Two small casters carry the front of an 18 kg robotic mower. This is the body of a caster's wheel, between its axle and its tyre. The datum is the axle and the wheel's middle plane.

- Axle: a fixed stainless sleeve, 10 mm outside, 30 mm long, clamped between fork legs at ±15 mm. The wheel turns on it.
- Tyre: moulded on to this part afterwards, 62 mm outside, 26 mm wide and 3.5 mm thick in the middle.
- Load: up to 90 N, if both casters carry the whole machine nose-down on a bank.
- Speed: 180 rpm for hours at a time, without oiling.
- Wet grass, sand and clippings; the outward side should not collect them.
- Needed: 20,000 a year, at low cost.

Can it run without bearings? At 90 N on a bore about 10 mm across and 29 mm long, the pressure is 90 / (10 x 29) = 0.3 MPa. The sliding speed is π x 0.010 x 3 = 0.09 m/s. Unfilled PA6 runs dry on stainless steel at that duty, so the wheel is its own bearing and two ball bearings are saved.

It is injection moulded, with the bore cored and then drilled to 10.2 mm. The hub is 29.2 mm long, which leaves 0.4 mm to each fork leg.

A 3 mm disc closes the outward side against clippings. Behind it, six 1.6 mm ribs tie the hub to the rim, so no section is thick enough to sink.

The rim is 55 mm across in the middle and slightly smaller at both edges. That gives draft from a middle parting line, and the tyre covers both this line and the gate.

The part in build123d (millimetres):

```python
"""Caster wheel. Z is its axle; the closed face looks outward."""

from math import cos, radians, sin, tan
from build123d import *

CASTER_R = 31
CASTER_W = 26
FORK_HALF = 15


def slope(angle):
    return tan(radians(angle))


def polygon(points, plane=Plane.XY):
    return Face(Wire.make_polygon([plane.from_local_coords(p) for p in points]))


def section(points):
    """Half a section of (radius, z), to revolve about Z."""
    return polygon(points, Plane.XZ)


def rib(a, b, t, root, tip, draft=0.6):
    """A rib from a to b in plan, t thick at its tip."""
    plane = Plane((*a, 0), x_dir=(a[1] - b[1], b[0] - a[0], 0), z_dir=(b[0] - a[0], b[1] - a[1], 0))
    foot = t / 2 + abs(tip - root) * slope(draft)
    return Solid.extrude(polygon([(-foot, root), (foot, root), (t / 2, tip), (-t / 2, tip)], plane), (b[0] - a[0], b[1] - a[1], 0))


def polar(r, angle, x=0, y=0):
    return x + r * cos(radians(angle)), y + r * sin(radians(angle))


w, r, hub = CASTER_W / 2, CASTER_R - 3.5, FORK_HALF - 0.4
with BuildPart() as wheel:
    revolve(section([(5.1, -hub), (8, -hub), (8.3, w - 3), (r - 3.3, w - 3), (r - 3, -w), (r - 0.2, -w), (r, 0), (r - 0.2, w), (r - 3, w), (r - 3.4, w - 0.8), (r - 4.2, w - 0.8), (r - 4.6, w), (8.2, w), (8, hub), (5.1, hub)]), Axis.Z)
    add([rib(polar(7, a), polar(r - 2, a), 1.6, w - 2, 2 - w) for a in range(0, 360, 60)])

result = wheel.part
```
